- Carries one rear castor of a carrier robot above its floor plate.
- Datum: the castor's swivel axis; heights from the floor.
- Castor: top plate 70 × 58, its face at 85, four M6 screws on 56 × 44, put in from below. It swings through a full circle, Ø90 at the height of the floor plate.
- Floor plate: top at 51, 3 thick, with an opening of Ø100 round the axis; it can be slotted outside that.
- A 20 mm square frame tube ends against the front face, 58 ahead of the axis and 27 to one side, standing on the plate.
- On top of one of the two, a relay box with two M4 screws at (0, ±39.5).
- Load: about 900 N upward from the castor, when the other one hangs over a dip.
- Indoors, with drips from the floor. 600 a year.

The castor's face lies 34 above the floor plate, so the seat is a bridge: a channel, open below, with two legs standing on the plate. I cut it from 6 mm S235 and bend it twice.

The thickness comes from the threads. At 6 mm the four M6 holes are tapped straight into the sheet, with no nuts to hold above while someone drives screws from below. Strength then follows: 900 N in the middle of a 110 span gives 25 N m, or about 52 MPa over the 80 mm width.

The legs stand 104 apart inside, which leaves 7 on each side of the swinging wheel. Their outer faces are 116 apart, so the frame tube butts flat against the front one and is welded there. Four tabs fix the place before welding. Threads are cut after welding, when the heat can no longer spoil them. Both seats have the relay's M4 holes, so left and right are one part.

CAD program (OpenSCAD, mm):

```openscad
// Castor seat. The origin is on the castor's swivel axis, in the seat's top face, 91 above the floor; y runs ahead and z up.

$fn = 96;
eps = 0.01;

SIDES = [-1, 1];
CASTOR_H = 85;
CASTOR_HOLES = [56, 44];
BASE_Z = 48;
BASE_T = 3;
BASE_TOP = BASE_Z + BASE_T;
SEAT_W = 80;
SEAT_SPAN = 116;
SEAT_T = 6;
SEAT_TAB_X = 28;
SEAT_TAB_W = 12;
EAR_W = 9;
EDGE_RELAY = [70, 44, 26];  // on the right castor seat

height = CASTOR_H + SEAT_T - BASE_TOP;

// Rectangle below y = 0 with its two upper corners rounded.
module round_top(width, height, r) {
    hull() {
        for (s = SIDES)
            translate([s * (width / 2 - r), -r]) circle(r);
        translate([-width / 2, -height]) square([width, height - r]);
    }
}

// Section of a channel that is open below, with its back on top at 0; each bend has one thickness as its inside radius.
module channel(width, height, t) {
    difference() {
        round_top(width, height, 2 * t);
        translate([0, -t]) round_top(width - 2 * t, height - t + eps, t);
    }
}

module hole(d) {
    translate([0, 0, -SEAT_T - eps]) cylinder(d = d, h = SEAT_T + 2 * eps);
}

difference() {
    union() {
        rotate([90, 0, 90])
            linear_extrude(SEAT_W, center = true)
                channel(SEAT_SPAN, height, SEAT_T);
        for (s = SIDES, k = SIDES)
            translate([s * SEAT_TAB_X - SEAT_TAB_W / 2, k * (SEAT_SPAN - SEAT_T) / 2 - SEAT_T / 2, -height - BASE_T])
                cube([SEAT_TAB_W, SEAT_T, BASE_T + eps]);
    }
    for (s = SIDES, k = SIDES)
        translate([s * CASTOR_HOLES[0] / 2, k * CASTOR_HOLES[1] / 2, 0]) hole(6);  // M6
    // Where the screws of the relay stand.
    for (s = SIDES)
        translate([0, s * (EDGE_RELAY[0] + EAR_W) / 2, 0]) hole(4);  // M4
}
```
